Our robot climbs steps on two swinging arms, each with a belt round it. Design the arm's frame; 50 a year.

Zero is the belt's middle plane, z outward; root and tip axes are 242.5 mm apart.
- Root: hexagon shaft, 15.05 mm across flats, corners cut to 17 mm, from -10.8 (a thrust washer) to 2.7. A clamped ring bears at +3.
- The root pulleys' faces beside us stand at ±4.5, but at +3.5 inside 80 mm diameter. Inward, their middle is open for a hub of up to 40 mm. The tip pulleys, 68.2 mm in diameter, have their faces at ±3.5.
- The belt's teeth run at 66.6 mm radius round the root and 31.6 mm round the tip.
- Tip carrier: a 40 mm disc round the tip axis, from z = -3 to 3, and a tongue 17.9 mm wide, from z = -3 to 0, with M4 threads 57 and 44 mm behind the tip axis. The tongue ends 64 mm behind that axis, on a pad that reaches in to z = -9.5 and takes the jack screw's push. An M4 jack screw at z = -5.5 moves it ±3 mm.

Torque reaches 104 N m on one arm. Skid turns bend it sideways. Mud and stones.

The frame runs between turning pulley rims, so it can only be thin there: 6 mm, which leaves 1.5 mm each side at the root pulleys' rims for bending in a skid turn. Only 0.5 mm is left on the outer side inside 80 mm diameter, close to the clamped hub, and on both sides at the tip pulleys, which the frame itself carries.

The shaft's hexagon needs more length than that. At 104 N m its flats would press the 6 mm plate at over 500 MPa. A 30 mm boss on the inner side lengthens the grip to 13.5 mm and brings it to about 250. I still want 7075 for that, and mill the frame from plate thick enough for the boss.

In outline it tapers from a 60 mm radius at the root, 6.6 mm inside the belt's teeth. Triangular windows leave 8 mm rails and diagonals of at least 6.7 mm, which saves weight and lets mud out.

At the tip an 18 mm guide, half the plate deep, holds the carrier straight. A slot gives its two screws ±3 mm, and a tapped lug behind takes the jack screw.

The part in CadQuery (millimetres):

```python
"""Flipper frame."""

import math
import cadquery as cq

# x: from the root axis to the tip; z: outward
BOTH = (1, -1)


def polar(radius, degrees):
    return radius * math.cos(math.radians(degrees)), radius * math.sin(math.radians(degrees))


def ring_of(count, diameter, start=0):
    return [polar(diameter / 2, start + 360 * k / count) for k in range(count)]


CLEARANCE = {2.5: 2.9, 3: 3.4, 4: 4.5, 5: 5.5, 6: 6.6, 8: 9}
THRUST_WASHER = 1
THRUST_PLAY = 0.2
HUB_END = 167
FRAME_X = (176, 182)
FRAME_HUB_X = HUB_END + THRUST_PLAY + THRUST_WASHER
FLIPPER_LENGTH = 242.5
FLIPPER_HEX = 15.1
FRAME_END = -25
CARRIER_SCREWS = (-57, -44)
TIP_LUG = (-82, -74)
CARRIER_WIDTH, CARRIER_TRAVEL, TIP_JACK_Z, LUG_Z = 18, 3, -5.5, -9.5


def block(x0, x1, y0, y1, z0, z1, radius):
    """A box from its faces, with rounded upright edges."""
    return (
        cq.Workplane("XY", origin=(x0, y0, z0))
        .box(x1 - x0, y1 - y0, z1 - z0, centered=False)
        .edges("|Z")
        .fillet(radius)
    )


def length_of(ends):
    return ends[1] - ends[0]


root, tip = 60, 25
slope = math.degrees(math.asin((root - tip) / FLIPPER_LENGTH))
x0, y0 = polar(root, 90 - slope)


def rail(x):
    return y0 - (x - x0) * math.tan(math.radians(slope)) - 8


thickness = length_of(FRAME_X)
half, end, lug = thickness / 2, FLIPPER_LENGTH + FRAME_END, [FLIPPER_LENGTH + x for x in TIP_LUG]
base = cq.Workplane("XY", origin=(0, 0, -half))

frame = (
    base.moveTo(x0, -y0)
    .lineTo(end, -rail(end) - 8)
    .lineTo(end, rail(end) + 8)
    .lineTo(x0, y0)
    .threePointArc((-root, 0), (x0, -y0))
    .close()
    .extrude(thickness)
)

# a truss
for panel in ([(60, 1), (60, -1), (104, -1)], [(70, 1), (113, -1), (152, 1)], [(123, -1), (157, -1), (157, 0.9)]):
    window = base.polyline([(x, s * rail(x)) for x, s in panel]).close().extrude(thickness)
    frame = frame.cut(window.edges("|Z").fillet(5.5))

frame = frame.cut(base.pushPoints(ring_of(6, 72, 30)).circle(29 / 2).extrude(thickness))
for s in BOTH:
    slot = (
        base.center(188, s * 19.5)
        .slot2D(2 * math.hypot(18, 1.5) + 11, 11, -s * math.degrees(math.atan2(1.5, 18)))
        .extrude(thickness)
    )
    frame = frame.cut(slot)
frame = frame.cut(
    base.center(FLIPPER_LENGTH + sum(CARRIER_SCREWS) / 2, 0)
    .slot2D(length_of(CARRIER_SCREWS) + 2 * CARRIER_TRAVEL + CLEARANCE[4], CLEARANCE[4])
    .extrude(thickness)
)

# hub with its hex bore
frame = frame.union(base.circle(30 / 2).extrude(FRAME_HUB_X - FRAME_X[0]))
frame = frame.cut(
    cq.Workplane("XY", origin=(0, 0, half))
    .transformed(rotate=(0, 0, 90))
    .polygon(6, FLIPPER_HEX / math.cos(math.radians(30)))
    .extrude(FRAME_HUB_X - FRAME_X[1])
)

frame = frame.cut(block(lug[1], end + 10, -CARRIER_WIDTH / 2, CARRIER_WIDTH / 2, -half, 0, 2.2))  # guides the tip carrier
frame = frame.union(block(*lug, -6, 6, LUG_Z, -half, 2))
frame = frame.cut(
    cq.Workplane("YZ", origin=(lug[0], 0, TIP_JACK_Z)).circle(4 / 2).extrude(length_of(TIP_LUG))
)

result = frame
```
